Design the wrist housing that holds a quick-change tool plug on a sports prosthesis, 40 a year. From its mounting face, where four M5 screws on a 45 mm circle and a 34.4 mm flatted hole receive it, the plug's 39.7 mm body ends flush at 64 mm, and its 25.7 mm tail, with eight 6 × 4.15 mm flutes, reaches back past the face; a 40 mm wave washer of 35 N/mm behind the body must be squeezed from 5 to 2.9 mm, its seat lying at 21.1 mm. Two 10 mm wide cam levers turn 100 degrees on 5 mm pins, 27.5 mm off the axis at 44 mm, 120 degrees either side of an M8 clamp screw at 14 mm, with an M6 ball plunger opposite that screw at 31.2 mm; loads are 220 N of pull, 10 N m of twist and 70 N m of bending, in rain and grit.

The shape is too involved to mill at 40 a year, so it is a PA12 powder print, its round body 70 mm across and 64 mm long. The preload depends on the distance from washer seat to lever pins: 0.2 mm of error is 7 N out of 74. So bore and seat are printed with 0.4 mm of stock and milled in one set-up, and the pin holes are drilled in a jig that locates on them.

Each lever lies in a scallop between two 5 mm cheeks, 10.5 mm apart, and a saddle stops it when shut. The slot's sloping front wall stops it when open.

Eight pointed splines in the tail bore take the twist, 115 N each, and find the nearest flute by themselves. Brass inserts take all the threads; the four M5 ones are 12 mm long because they carry the bending. Pockets save mass, and two closed cells have 4 mm drain holes.

The model, in CadQuery:

```python
"""Coupling body. With stock: the model that is printed, before its bore, the bore's floor and the pivot holes are cut to size."""

import math
import cadquery as cq

SEAM = 0.6
COUPLING_D = 70
COUPLING_L = 64
COUPLING_ROUND = 4
MOUNT_CIRCLE, STEP_D, STEP_L, STEP_FLAT = 45, 34, 3, 15.5
BORE_D, BORE_FLOOR_Z, MOUTH = 40, 21.1, 1  # milled after printing; the floor is the washer's seat and the plug's stop
TAIL_BORE_D = 26.2
WASHER_FREE = 5
WASHER_FITTED = 2.9
SCALLOP_R, SCALLOP_FLOOR = 35, 22.5
CHEEK_Z, CHEEK_END_Z, CHEEK_T = 35, 60, 5
CHEEK_CORNER, CHEEK_EDGE = 2.5, 1
CHEEK_RIB_L, CHEEK_RIB_H, CHEEK_RIB_R = 3.5, 1, 38.5  # the rib ends clear of the pivot pin's E-clip
SADDLE_Z, SADDLE_W = 12, 15
SLOT_PLAY, SLOT_Z, SLOT_END_Z, SLOT_MOUTH_Z, STOP_R = 0.25, 26, 54, 23, 33
SLOT_LEAD_W, SLOT_LEAD_L = 1, 2  # leads the lever's O-ring in between the cheeks
INDEX_ANGLE, INDEX_Z, INDEX_L, INDEX_D = 6, 44, 32, 2.4
VENT_D, VENT_MOUTH_D, VENT_Z, VENT_ANGLE = 4, 6, 43, 24
POCKET_R, POCKET_DEPTH, POCKET_ARC, POCKET_ANGLES = (19, 31.5), 18, 54, (90, 180, 270)
CELL_R, CELL_Z, CELL_ARC, CELL_ANGLE = (23.5, 32), (23, 59), 46, 40
LEVER_ANGLES = (120, -120)
PIVOT_R, PIVOT_Z, PIVOT_D = 27.5, 44, 5
LEVER_T = 10
LEVER_BACK_R = 41.5
LEVER_NOSE = [(6, 7), (CHEEK_Z - PIVOT_Z, LEVER_BACK_R - PIVOT_R)]  # this face stops the open lever
CAM_R, CAM_THROW = 13, 4.5
FLANK, PAST_CENTRE, LEVER_SWING = 60, 12, 100  # a pull on the plug shuts the cam harder
CAM_X = -CAM_THROW * math.sin(math.radians(FLANK - PAST_CENTRE))
CAM_Y = -CAM_THROW * math.cos(math.radians(FLANK - PAST_CENTRE))
SLOT_W = LEVER_T + 2 * SLOT_PLAY
BLOCK_W = SLOT_W + 2 * CHEEK_T
PIVOT_HEAD_D = 8
PIVOT_HEAD_T = 1.2
PLUG_PLAY = 0.3
TAIL_L = 25
SPLINE_PLAY = 0.25
PLUG_D = BORE_D - PLUG_PLAY
PLUG_Z = BORE_FLOOR_Z + WASHER_FITTED - TAIL_L
GROOVE_R, GROOVE_ROOT_R, GROOVE_EDGE = CAM_R, 10.8, 1.5
GROOVE_Z = PIVOT_Z + CAM_X + (PIVOT_R + CAM_Y - GROOVE_ROOT_R - GROOVE_R) / math.tan(math.radians(FLANK)) - PLUG_Z
GROOVE_APEX_R = GROOVE_ROOT_R + GROOVE_R - GROOVE_R / math.cos(math.radians(FLANK))
GROOVE_HALF = (PLUG_D / 2 - GROOVE_APEX_R) / math.tan(math.radians(FLANK))
GROOVE_EDGE_L = GROOVE_EDGE * math.tan(math.radians(FLANK / 2))
FLUTES = 8
FLUTE_W = 6
FLUTE_ROOT_R = 8.7
FLUTE_CORNER = 2.1
FLUTE_CLOCK = 22.5
SPLINE_Z, SPLINE_POINT_L, SPLINE_TIP_W = 10, 2, 0.8
DETENT_ANGLE = 180
DETENT_AHEAD = 1.6
DETENT_Z = PLUG_Z + GROOVE_Z - GROOVE_HALF - GROOVE_EDGE_L + WASHER_FREE - WASHER_FITTED + DETENT_AHEAD
KNOB_Z = 14
CLAMP_INSERT_R = 34.5
INSERT_M6 = (6, 10)
INSERT_M8 = (8, 12)
MOUNT_INSERT = (5, 12)
LEAD_IN, INSERT_LEAD_IN, PRINT_PLAY = 0.5, 0.3, 0.2


def about_z(angle):
    return cq.Location((0, 0, 0), (0, 0, 1), angle)


def radial(r, angle, z):
    """A place on the housing's wall, with its Z pointing outward and its X toward the mounting face."""
    return about_z(angle) * cq.Location((r, 0, z), (0, 1, 0), 90)


def spread(count, first=0):
    return [first + 360 * k / count for k in range(count)]


def mirrored(half):
    """A closed outline from its upper half."""
    return [*half, *((x, -y) for x, y in reversed(half))]


def turned(points, arc=360):
    """A round piece: its half section (r, z), revolved about Z."""
    return cq.Workplane("XZ").polyline(points).close().revolve(arc, (0, 0), (0, 1))


def sector(radii, heights, middle, arc):
    """A piece of a ring about Z."""
    (r0, r1), (z0, z1) = radii, heights
    return turned([(r0, z0), (r1, z0), (r1, z1), (r0, z1)], arc).rotate((0, 0, 0), (0, 0, 1), middle - arc / 2)


def insert_hole(size, beyond=1):
    """Room for a heat-set insert below z = 0, and for the screw's tip beyond it."""
    d, length = size
    seat, tip = (d + 1) / 2, (d + PRINT_PLAY) / 2
    return turned([(0, 1), (seat + INSERT_LEAD_IN, 1), (seat + INSERT_LEAD_IN, 0), (seat, -INSERT_LEAD_IN), (seat, -length),
                   (tip, -length), (tip, -length - beyond), (0, -length - beyond)])


def step_outline():
    """The coupling's centring step, with the flat that clocks it."""
    half = math.sqrt((STEP_D / 2) ** 2 - STEP_FLAT ** 2)
    return cq.Workplane("XY").moveTo(-STEP_FLAT, -half).threePointArc((STEP_D / 2, 0), (-STEP_FLAT, half)).close()


MOUNTS = [about_z(a) * cq.Location((MOUNT_CIRCLE / 2, 0, 0), (1, 0, 0), 180) for a in spread(4, 45)]
PIVOTS = [about_z(a) * cq.Location(cq.Plane((PIVOT_R, 0, PIVOT_Z), (0, 0, 1), (0, 1, 0))) for a in LEVER_ANGLES]


def cheek_block():
    """The raised seat of one lever, drawn about its pivot."""
    low, rear = SCALLOP_FLOOR - PIVOT_R - 1, CHEEK_Z - PIVOT_Z
    corner = (False, False, True)
    block = (
        cq.Workplane("XY", origin=(rear, low, 0))
        .box(CHEEK_END_Z - CHEEK_Z, LEVER_BACK_R - PIVOT_R - low, BLOCK_W, centered=corner)
        .edges("|Z and >Y").fillet(CHEEK_CORNER)
        .faces("|Z").edges("not <Y").fillet(CHEEK_EDGE)
    )
    rib = cq.Workplane("XY", origin=(rear, low, 0)).box(
        CHEEK_RIB_L, CHEEK_RIB_R - PIVOT_R - low, BLOCK_W + 2 * CHEEK_RIB_H, centered=corner)
    saddle = cq.Workplane("XY", origin=(SADDLE_Z - PIVOT_Z, low, 0)).box(  # the shut lever lies on this saddle
        CHEEK_Z - SADDLE_Z, COUPLING_D / 2 - PIVOT_R - low, SADDLE_W, centered=corner)
    return block.union(rib).union(saddle)


def cam_slot():
    """The lever's way through the wall, about its pivot; the open lever's nose lies on its sloping front wall."""
    c, s = math.cos(math.radians(-LEVER_SWING)), math.sin(math.radians(-LEVER_SWING))
    (ax, ay), (bx, by) = ((x * c - y * s, x * s + y * c) for x, y in LEVER_NOSE)
    slope, back, stop_y = (by - ay) / (bx - ax), LEVER_BACK_R - PIVOT_R, STOP_R - PIVOT_R
    rear, end, mouth, front, low = SLOT_Z - PIVOT_Z, SLOT_END_Z - PIVOT_Z, SLOT_MOUTH_Z - PIVOT_Z, CHEEK_END_Z - PIVOT_Z + 1, BORE_D / 2 - PIVOT_R - 2
    outline = [(rear, low), (end, low), (end, ay + (end - ax) * slope), (ax + (stop_y - ay) / slope, stop_y), (front, stop_y),
               (front, back + 1), (mouth, back + 1), (mouth, COUPLING_D / 2 - PIVOT_R), (rear, 1)]
    return cq.Workplane("XY").polyline(outline).close().extrude(SLOT_W / 2, both=True)


def slot_lead_in():
    """The chamfers inside the two cheeks, about the pivot."""
    back = LEVER_BACK_R - PIVOT_R
    section = mirrored([(back - SLOT_LEAD_L, SLOT_W / 2), (back + SLOT_LEAD_L, SLOT_W / 2 + 2 * SLOT_LEAD_W)])
    return cq.Workplane("YZ").polyline(section).close().extrude(CHEEK_END_Z - PIVOT_Z, both=True)


def flute_outline(grow=0):
    """One flute seen from the tail's end, open to the outside, and that much larger all round."""
    return (
        cq.Sketch()
        .push([(FLUTE_ROOT_R + FLUTE_W, 0)])
        .rect(2 * (FLUTE_W + grow), FLUTE_W + 2 * grow)
        .reset()
        .vertices()
        .fillet(FLUTE_CORNER + grow)
    )


def spline():
    """One pointed rib in the coupling's tail bore."""
    half, shoulder = FLUTE_W / 2 - SPLINE_PLAY, SPLINE_Z - SPLINE_POINT_L
    point = (
        cq.Workplane("YZ")
        .polyline([(-half - 1, -STEP_L), (half + 1, -STEP_L), (half + 1, shoulder - 1), (SPLINE_TIP_W / 2, SPLINE_Z), (-SPLINE_TIP_W / 2, SPLINE_Z),
                   (-half - 1, shoulder - 1)])
        .close()
        .extrude(TAIL_BORE_D / 2 + 1)
    )
    rib = cq.Workplane("XY", origin=(0, 0, -STEP_L)).placeSketch(flute_outline(-SPLINE_PLAY)).extrude(STEP_L + SPLINE_Z)
    return rib.intersect(point)


stock = 0

r, block, rib = COUPLING_D / 2, cheek_block(), spline()
coupling = (
    cq.Workplane("XY")
    .circle(r).extrude(COUPLING_L)
    .faces(">Z").edges().fillet(COUPLING_ROUND)
    .faces("<Z").edges().chamfer(SEAM)
)
coupling = coupling.union(step_outline().extrude(-STEP_L).faces("<Z").edges().chamfer(LEAD_IN))

scallop = cq.Workplane("XY").center(0, SCALLOP_FLOOR + SCALLOP_R - PIVOT_R).circle(SCALLOP_R).extrude(COUPLING_D / 2, both=True)
pivot_hole = cq.Workplane("XY", origin=(0, 0, -BLOCK_W / 2)).circle(PIVOT_D / 2 - stock).extrude(BLOCK_W)
pivot_head = cq.Workplane("XY", origin=(0, 0, -BLOCK_W / 2)).circle(PIVOT_HEAD_D / 2 + PRINT_PLAY).extrude(PIVOT_HEAD_T)
for pivot in PIVOTS:
    coupling = coupling.cut(scallop.val().moved(pivot)).union(block.val().moved(pivot))
    for tool in (cam_slot(), slot_lead_in(), pivot_hole, pivot_head):
        coupling = coupling.cut(tool.val().moved(pivot))

bore, tail, floor = BORE_D / 2 - stock, TAIL_BORE_D / 2, BORE_FLOOR_Z + stock
coupling = coupling.cut(turned([(0, -STEP_L), (tail, -STEP_L), (tail, BORE_FLOOR_Z - LEAD_IN), (tail + LEAD_IN + stock, floor), (bore, floor),
                                (bore, COUPLING_L - MOUTH - stock), (BORE_D / 2 + MOUTH, COUPLING_L), (0, COUPLING_L)]))
for angle in spread(FLUTES, FLUTE_CLOCK):
    coupling = coupling.union(rib.rotate((0, 0, 0), (0, 0, 1), angle))
for angle in POCKET_ANGLES:  # pockets between the inserts
    coupling = coupling.cut(sector(POCKET_R, (0, POCKET_DEPTH), angle, POCKET_ARC))

vent_l, vent_sink = r - sum(CELL_R) / 2, (VENT_MOUTH_D - VENT_D) / 2
vent = turned([(0, 1), (VENT_MOUTH_D / 2, 1), (VENT_MOUTH_D / 2, 0), (VENT_D / 2, -vent_sink), (VENT_D / 2, -vent_l), (0, -vent_l)])
drain = cq.Workplane("XY").center(sum(CELL_R) / 2, 0).circle(VENT_MOUTH_D / 2).extrude(CELL_Z[0])
for side in (1, -1):  # the holes let powder and water out of two cells
    coupling = (
        coupling.cut(sector(CELL_R, CELL_Z, side * CELL_ANGLE, CELL_ARC))
        .cut(vent.val().moved(radial(r, side * VENT_ANGLE, VENT_Z)))
        .cut(drain.rotate((0, 0, 0), (0, 0, 1), side * VENT_ANGLE))
    )

index_rib = (  # index rib, found by touch
    cq.Workplane("XY", origin=(r - INDEX_D / 4, 0, INDEX_Z))
    .circle(INDEX_D / 2).extrude(INDEX_L / 2, both=True)
    .rotate((0, 0, 0), (0, 0, 1), INDEX_ANGLE)
)
coupling = coupling.union(index_rib)

clamp_hole = insert_hole(INSERT_M8, CLAMP_INSERT_R - INSERT_M8[1] - tail + 2)
coupling = coupling.cut(clamp_hole.val().moved(radial(CLAMP_INSERT_R, 0, KNOB_Z)))
detent_hole = insert_hole(INSERT_M6, CLAMP_INSERT_R - INSERT_M6[1] - bore + 1)
coupling = coupling.cut(detent_hole.val().moved(radial(CLAMP_INSERT_R, DETENT_ANGLE, DETENT_Z)))
for mount in MOUNTS:
    coupling = coupling.cut(insert_hole(MOUNT_INSERT).val().moved(mount))

result = coupling
```
